Wire is wound straight onto a motor's three-tooth steel core. Each end face needs a part that keeps the copper off the steel edges and in place. Datum: the core's end face and axis.

- Core: 13 mm diameter, 9 mm long, with teeth 2.2 mm wide at 120° and tooth heads 1 mm thick.
- Three half-round notches of 0.9 mm diameter lie in the core's edge, centred at 2.3 mm radius between the teeth.
- On one end face, a stud of 1 mm diameter stands 0.2 mm high on each tooth at 5.4 mm radius. The same part must fit both ends.
- Shaft: 2.00 mm.
- Each coil has 350 turns of 0.09 mm wire, from 2.1 to 4.7 mm radius, building up 1.9 mm.
- The commutator hub butts 1.75 mm from the core. Its key, 0.9 wide and 0.7 deep, must be timed to a tooth.

The rotor turns at 8,750 rpm, at 60 °C ambient plus its own heat. Quantity: 1,000,000 a year.

Nylon insulates, survives the pull of winding, and fills thin sections, so the part is moulded in PA6 and parted on the face that meets the core.

Three arms cover the teeth, 0.7 mm thick and 2.6 mm wide. That is 0.2 mm beyond the steel on each side, so wire stretched between the two ends of the core stands clear of its sheared edges. Guards 4 mm wide and 2.2 mm high stand at the rim and keep the turns from sliding outward.

Three 0.8 mm pegs drop into the core's notches and set the angle. The bore is 0.05 mm tight on the shaft. A neck, 3.8 mm in diameter and 1.75 mm high, spaces the commutator, and a slot 1 mm wide and 0.8 mm deep in it times the key. Shallow pits clear the studs, so that one mould serves both ends.

The model, in CadQuery:

```python
"""Insulator. Lies on the stack at Z = 0; pegs clock it to the laminations, guards keep the coils in."""

import math

import cadquery as cq

PRESS_PLASTIC = 0.05
EDGE_BREAK = 0.15
ROTOR_D = 13
SHAFT_D = 2
POLES = 3
SHOE_THICKNESS = 1
SLOT_MOUTH = 1.8
PUNCH_R = 0.25
PEG_D, PEG_CIRCLE_R, PEG_LENGTH, PEG_PLAY = 0.8, 2.3, 1, 0.1
INTERLOCK_D = 1
INTERLOCK_RISE = 0.2
INTERLOCK_CIRCLE_R = 5.4
INSULATOR_D, INSULATOR_CORE_D, INSULATOR_ARM, INSULATOR_THICKNESS = 12.6, 5.6, 2.6, 0.7
NECK_D, NECK_HEIGHT, GUARD_WIDTH, GUARD_HEIGHT = 3.8, 1.75, 4, 2.2
TIMING_KEY_WIDTH, TIMING_KEY_DEPTH = 1, 0.8
COIL_FROM = 2.1

shoe_r = ROTOR_D / 2 - SHOE_THICKNESS

# round core with a flat behind each coil
core = (
    cq.Workplane("XY")
    .polygon(POLES, 2 * COIL_FROM / math.cos(math.pi / POLES))
    .extrude(INSULATOR_THICKNESS)
    .rotate((0, 0, 0), (0, 0, 1), 180)
    .intersect(cq.Workplane("XY").circle(INSULATOR_CORE_D / 2).extrude(INSULATOR_THICKNESS))
)

# three T-shaped teeth round the core, the first on +X
slots = (
    cq.Workplane("XY")
    .polarArray(ROTOR_D / 2, 180, 360, POLES)
    .rect(ROTOR_D / 2, SLOT_MOUTH)
    .extrude(INSULATOR_THICKNESS)
)
shoes = (
    cq.Workplane("XY")
    .circle(INSULATOR_D / 2)
    .circle(shoe_r)
    .extrude(INSULATOR_THICKNESS)
    .cut(slots)
)
# the arms run half a millimetre into the core and the shoes
arms = (
    cq.Workplane("XY")
    .polarArray((COIL_FROM + shoe_r) / 2, 0, 360, POLES)
    .rect(shoe_r - COIL_FROM + 1, INSULATOR_ARM)
    .extrude(INSULATOR_THICKNESS)
)
insulator = (
    core.union(arms)
    .union(shoes)
    .edges("|Z")
    .filter(lambda e: math.hypot(e.Center().x, e.Center().y) > 5 and abs(e.Center().y) > 0.01)
    .fillet(PUNCH_R)
)

guards = (
    cq.Workplane("XY")
    .workplane(offset=INSULATOR_THICKNESS)
    .circle(INSULATOR_D / 2)
    .circle(INSULATOR_D / 2 - INSULATOR_THICKNESS)
    .extrude(GUARD_HEIGHT - INSULATOR_THICKNESS)
    .intersect(
        cq.Workplane("XY")
        .polarArray(ROTOR_D / 2, 0, 360, POLES)
        .rect(ROTOR_D / 2, GUARD_WIDTH)
        .extrude(GUARD_HEIGHT)
    )
)

neck = cq.Workplane("XY").circle(NECK_D / 2).extrude(NECK_HEIGHT)
bore = cq.Workplane("XY").circle((SHAFT_D - PRESS_PLASTIC) / 2).extrude(NECK_HEIGHT)
insulator = (
    insulator.union(guards)
    .union(neck)
    .cut(bore)
    .edges(cq.selectors.NearestToPointSelector((0, 0, 0)))
    .chamfer(EDGE_BREAK)
)

timing_key = (
    cq.Workplane("XY")
    .box(NECK_D, TIMING_KEY_WIDTH, TIMING_KEY_DEPTH, centered=(False, True, False))
    .translate((-NECK_D, 0, NECK_HEIGHT - TIMING_KEY_DEPTH))
)

pegs = (
    cq.Workplane("XY")
    .polarArray(PEG_CIRCLE_R, 180, 360, POLES)
    .circle(PEG_D / 2)
    .extrude(-PEG_LENGTH)
    .faces("<Z")
    .edges()
    .chamfer(EDGE_BREAK)
)

# room for the studs of the pack's last plate
stud_room = (
    cq.Workplane("XY")
    .polarArray(INTERLOCK_CIRCLE_R, 0, 360, POLES)
    .circle(INTERLOCK_D / 2 + PEG_PLAY)
    .extrude(INTERLOCK_RISE + PEG_PLAY / 2)
)

result = insulator.cut(timing_key).union(pegs).cut(stud_room)
```
